Under the front axle of a garden vehicle is an opening for reaching the motor leads. This part closes it.

From the centre of the opening, in the housing's underside:
- The opening is 46 along the vehicle (x) and 48 across (y).
- M3 threads at x ±28.5, y ±29.5, facing down.
- A closed-cell foam gasket, 1.5 thick and 70 × 72 outside, lies between. It seals when pressed to 1.0, and more would crush it. It has 6.6 mm holes round the screws.
- The underside is 42 above the ground. Screw heads included, nothing may hang below 33.
- It scrapes over stones and stands in wet grass.
- 100 pieces a year.

The gasket has to end up at 1.0 mm whatever the fitter does with the screwdriver. So a 6 mm collar round each screw stands 1 mm above the plate, passes the gasket's hole and stops hard on the housing.

The plate is 3 mm thick and 70 × 72, the size of the gasket. In the middle a pad of 45 × 47 fills the gasket's window and enters the opening by 1 mm, with 0.5 mm of play. It guides the lid into the opening, where the screws in their 3.4 mm holes centre it to 0.2 mm, and makes it 5 mm thick where stones hit it.

The lid's underside lies 38 mm above the ground. M3 button heads take another 1.7 mm, which leaves 36, well above the limit.

PA12 is tough enough to scrape over stones. Printed from powder, plate, pad and collars come out in one piece without a tool.

CAD program (CadQuery, mm):

```python
"""Axle lid, drawn in its place on the vehicle: z is up from the ground, and the centre of the opening, in the housing's underside, is at x 162, y 0, z 42."""

import cadquery as cq

AXLE_X = 162
CASE_LOW = 42
HATCH_X, HATCH_Y, HATCH_RIM, HATCH_T = 23, 24, 12, 3
GASKET_GAP = 1
CLEAR = {3: 3.4, 4: 4.5, 5: 5.5}
SIDES = (-1, 1)

HATCH_LOW = CASE_LOW - GASKET_GAP - HATCH_T
HATCH_SCREWS = [(end * (HATCH_X + 5.5), side * (HATCH_Y + 5.5)) for end in SIDES for side in SIDES]

underside = cq.Workplane("XY", origin=(AXLE_X, 0, HATCH_LOW))

lid = (
    underside
    .rect(2 * (HATCH_X + HATCH_RIM), 2 * (HATCH_Y + HATCH_RIM))
    .extrude(HATCH_T)
    .edges("|Z")
    .fillet(6)
)
lid = lid.union(underside.rect(2 * HATCH_X - 1, 2 * HATCH_Y - 1).extrude(CASE_LOW + 1 - HATCH_LOW))
lid = lid.union(underside.pushPoints(HATCH_SCREWS).circle(6 / 2).extrude(HATCH_T + GASKET_GAP))
lid = lid.cut(underside.pushPoints(HATCH_SCREWS).circle(CLEAR[3] / 2).extrude(HATCH_T + GASKET_GAP))

result = lid
```
